- Carries the printed name on top of a field instrument's wind cover.
- The cover is moulded PC-ABS. Its flat top is 47 x 33 mm, and its wall is 1.9 mm thick. It can be recessed to suit the label, but by no more than 0.3 mm.
- The label must not stand proud, or sleeves and case linings will lift its edges.
- The cover is opened and wiped many times a day, with wet gloves and alcohol.
- Outdoors in sun, drizzle and dust, -10 to 50 °C.
- 3,000 a year.

PET film printed on its back suits the wiping: alcohol does not hurt it, it covers the ink, and it lies flat. I take 0.2 mm in all, 0.15 mm of film and 0.05 mm of acrylic adhesive, which fits a recess within the 0.3 mm allowed and leaves 1.7 mm of the cover's wall.

At 41 x 26 mm it leaves 6 mm of the flat top one way and 7 mm the other, enough for the recess to keep a sound edge all round. The corners are rounded by 2 mm, because a sharp corner is where a label starts to peel. A steel-rule die cuts it in one stroke.

The model, in OpenSCAD:

```openscad
// Cover label.

$fn = 96;

label_size = [41, 26];
label_t = 0.2;

module make_sheet(wide, high, thick, r = 0.6) {
    linear_extrude(thick)
        offset(r)
            square([wide - 2 * r, high - 2 * r], center = true);
}

make_sheet(label_size[0], label_size[1], label_t, 2);
```
